A waste-water tank under 11 kPa of suction has a round neck, and two sleeves slide down over it: a cap that users lift off by hand, and a fixed collar lower down. One seal is needed for each, 4,000 a year in all. It sits in a groove round the neck, 8 mm high and 2 mm deep, with a floor diameter of 186 mm; the neck itself is 190 mm. The sleeves have a bore of about 200.6 mm and flare at the mouth. The neck is a raw moulding, so its diameter varies. Dirty water and detergent splash the seal.

A moulded neck is too uneven for a firm ring, and a hand-fitted cap must not need much force. Soft closed-cell EPDM foam suits both, and withstands water and detergent. Open cells would let air through and soak up the dirty water.

The gap from groove floor to sleeve is (200.6 − 186) / 2 = 7.3 mm. A ring 10.5 mm wide is squeezed there by three tenths, which leaves enough to follow the neck's scatter.

The bore is 185.4 mm, 0.6 mm under the groove floor, so the ring lies snug on a neck of nominal size. That is a stretch of only 0.3%, less than the neck's scatter, so its grip can't be counted on: the groove's sides keep the ring from sliding off with the cap. It stretches by only 2.5% to pass over the neck. The outside is 206.4 mm.

With a plain rectangular section, the ring can be cut from 8 mm foam sheet on a steel-rule die. The sheet's thickness fills the groove's height, and there is no joint to leak.

The part in build123d (millimetres):

```python
"""Cap gasket."""

from build123d import *

Y_PLANE = Plane(origin=(0, 0, 0), x_dir=(1, 0, 0), z_dir=(0, -1, 0))


def polygon(points, radius=0):
    """A closed outline; a point's third number is its own corner radius."""
    with BuildSketch() as shape:
        with BuildLine():
            Polyline(*[p[:2] for p in points], close=True)
        make_face()
        for p in points:
            if r := p[2] if len(p) > 2 else radius:
                fillet(shape.vertices().sort_by_distance((p[0], p[1], 0))[0], r)
    face = shape.face()
    return face if face.normal_at().Z > 0 else -face


def turned(profile):
    """The solid of an outline (radius, z), or (radius, z, corner radius), about z."""
    with BuildPart() as solid:
        revolve(Y_PLANE * polygon(profile), Axis.Z)
    return solid.solid()


def tube(outer, inner, z0, z1):
    return turned([(inner / 2, z0), (outer / 2, z0), (outer / 2, z1), (inner / 2, z1)])


NECK_D = 190
GASKET_T = 8
GASKET_W = 10.5
GROOVE = 2
GASKET_BORE = NECK_D - 2 * GROOVE - 0.6
GASKET_D = GASKET_BORE + 2 * GASKET_W

with BuildPart() as gasket:
    add(tube(GASKET_D, GASKET_BORE, 0, GASKET_T))

result = gasket.part
```
